This shaft carries a split ball wheel and turns it. The datum is the ball's centre, with distances towards the motor.

- Ball: an 11.04 mm axle is pressed across the shaft at the datum. The ball's halves leave a 12.5 mm gap, in which everything inside the 35 mm radius must run.
- 6801 bearing, 12 mm bore: 43.5 to 48.5 mm. It takes thrust both ways.
- 6000 bearing, 10 mm bore: 65 to 73 mm. 6900 bearing, 10 mm bore: 74 to 80 mm. Both take side load only, and the shaft is pushed into them last.
- Motor shaft: 4 mm, 3.5 mm over its flat, from the gearbox's face at 85 mm up to 73 mm. It may receive torque only, at most 0.35 N m.

A fall brings 189 N across the shaft at the ball, or 200 N along it. Eight a year.

The gap of 12.5 mm settles the shaft at 11 mm, which leaves 0.75 mm a side. Where it leaves the collar by the 6801, 41.5 mm from the load, it sees 189 x 41.5 / 131 mm³ = 60 MPa. A printed plastic shaft would snap; 6061-T6 has ample margin.

All bearing seats are turned in one chucking, so they run true. A 14 mm collar and a circlip groove hold the 6801 both ways. The 10 mm nose slides into the other two bearings, with its shoulder 0.5 mm clear.

The head is 18 mm across and milled to 11.5 mm thick, with a reamed 11 mm hole for the axle.

The D bore has 0.15 mm of play and ends 1 mm beyond the motor's shaft, so neither thrust nor bending reaches the gearbox. Reliefs at both ends of its flat let the cutter run out. The hub is anodised with its fits masked.

The part in CadQuery (millimetres):

```python
"""Wheel hub. The ball's centre is the origin: the shaft runs down -z to the motor, the cross axle's hole lies along y.
It is anodised orange aluminium, as a printed shaft this thin snaps in a tumble"""

import cadquery as cq

MOTOR_FACE = 134
NOSE_BEARING_AT = 139
SLEEVE_BEARING_END = 154
PLATE_AT = 172
WHEEL_AT = 219
TIGHT, SLIP = 0.01, 0.01  # a turned seat over (k6) or under (g6) its bearing's bore
SLIDE = 0.15  # play on diameter of the hub's D bore, which takes torque only
LEAD_IN = 0.5
SHAFT_D = 4
SHAFT_FLAT = 3.5
SHAFT_L = 12
PLATE_T = 5
PLATE_LIP = 1.1
PLATE_RELIEF = 0.4
SHAFT_BEARING = (12, 14.9, 21, 5)  # 6801, in the vertex plate
SLEEVE_BEARING = (10, 15.1, 26, 8)  # 6000
HUB_D = 11
HUB_COLLAR_D, HUB_COLLAR_T = 14, 0.5  # the 6801's abutment
HUB_HEAD_D, HUB_HEAD_L, HUB_HEAD_T = 18, 17, 11.5  # milled flat, to run in the split
HUB_RAMP = 1.5  # leads on to the shaft bearing's seat
ROOT_R = 0.2  # at each bearing's shoulder
CLIP_GROOVE_D = 11.5
CLIP_GROOVE_W = 1.1
CLIP_LAND = 1.2
NOSE_OUT = 1  # the nose passes its last bearing by this much
END_PLAY, BORE_END_PLAY = 0.5, 1  # at the sleeve's bearings, which float, and at the floor of the D bore: no thrust reaches the gearbox
D_RELIEF_D, D_RELIEF_L = 2, 3  # the cutter runs on past both ends of the flat
AXLE_D = 11
SHAFT_BEARING_AT = PLATE_AT + PLATE_T - PLATE_LIP - PLATE_RELIEF - SHAFT_BEARING[3]
CLIP_GROOVE_AT = SHAFT_BEARING_AT - CLIP_GROOVE_W
HUB_NOSE_AT = NOSE_BEARING_AT - NOSE_OUT
HUB_BORE_L = MOTOR_FACE + SHAFT_L + BORE_END_PLAY - HUB_NOSE_AT
FLAT_X = SHAFT_FLAT - SHAFT_D / 2


def hub_outline():
    """Radius and z of the hub's corners, from the nose to the head."""
    nose, step = HUB_NOSE_AT - WHEEL_AT, SLEEVE_BEARING_END + END_PLAY - WHEEL_AT
    land, shoulder = CLIP_GROOVE_AT - CLIP_LAND - WHEEL_AT, SHAFT_BEARING_AT + SHAFT_BEARING[3] - WHEEL_AT
    r, r_nose, r_seat = HUB_D / 2, (SLEEVE_BEARING[0] - SLIP) / 2, (SHAFT_BEARING[0] + TIGHT) / 2
    collar, head = HUB_COLLAR_D / 2, HUB_HEAD_D / 2
    return [(r_nose - LEAD_IN, nose), (r_nose, nose + LEAD_IN), (r_nose, step), (r, step), (r, land - HUB_RAMP), (r_seat, land), (r_seat, shoulder),
            (collar, shoulder), (collar, shoulder + HUB_COLLAR_T), (r, shoulder + HUB_COLLAR_T + collar - r),
            (r, r - head - HUB_HEAD_L / 2), (head, -HUB_HEAD_L / 2), (head, HUB_HEAD_L / 2)]


outline = hub_outline()
nose = outline[0][1]
roots = [cq.selectors.NearestToPointSelector((*outline[k], 0)) for k in (2, 6)]
section = (
    cq.Sketch()
    .polygon([(0, nose), *outline, (0, HUB_HEAD_L / 2), (0, nose)])
    .vertices(roots[0] + roots[1])
    .fillet(ROOT_R)
    .reset()
    .push([((CLIP_GROOVE_D + HUB_D) / 2, CLIP_GROOVE_AT - WHEEL_AT + CLIP_GROOVE_W / 2)])
    .rect(HUB_D, CLIP_GROOVE_W, mode="s")
    .reset()
)
hub = cq.Workplane("XZ").placeSketch(section).revolve(360, (0, 0, 0), (0, 1, 0))

flats = (
    cq.Workplane("XY")
    .pushPoints([(0, -(HUB_HEAD_T + HUB_HEAD_D) / 2), (0, (HUB_HEAD_T + HUB_HEAD_D) / 2)])
    .rect(HUB_HEAD_D, HUB_HEAD_D)
    .extrude(HUB_HEAD_L, both=True)
)
axle_hole = cq.Workplane("XZ").circle(AXLE_D / 2).extrude(HUB_HEAD_D / 2, both=True)

# D bore for the motor's 4 mm shaft: 78 MPa on the flat at the peak torque
bore_plane = cq.Workplane("XY", origin=(0, 0, nose))
bore = (
    bore_plane.circle((SHAFT_D + SLIDE) / 2).extrude(HUB_BORE_L)
    .cut(bore_plane.center(FLAT_X + SLIDE / 2 + SHAFT_D / 2, 0).rect(SHAFT_D, SHAFT_D).extrude(HUB_BORE_L))
    .union(
        bore_plane.center(FLAT_X + (SLIDE - D_RELIEF_D) / 2, 0)
        .slot2D(D_RELIEF_L + D_RELIEF_D, D_RELIEF_D, 90)
        .extrude(HUB_BORE_L)
    )
)
lead_in = cq.Solid.makeCone(SHAFT_D / 2 + LEAD_IN, 0, SHAFT_D / 2 + LEAD_IN, pnt=cq.Vector(0, 0, nose))

result = hub.cut(flats).cut(axle_hole).cut(bore).cut(lead_in)
```
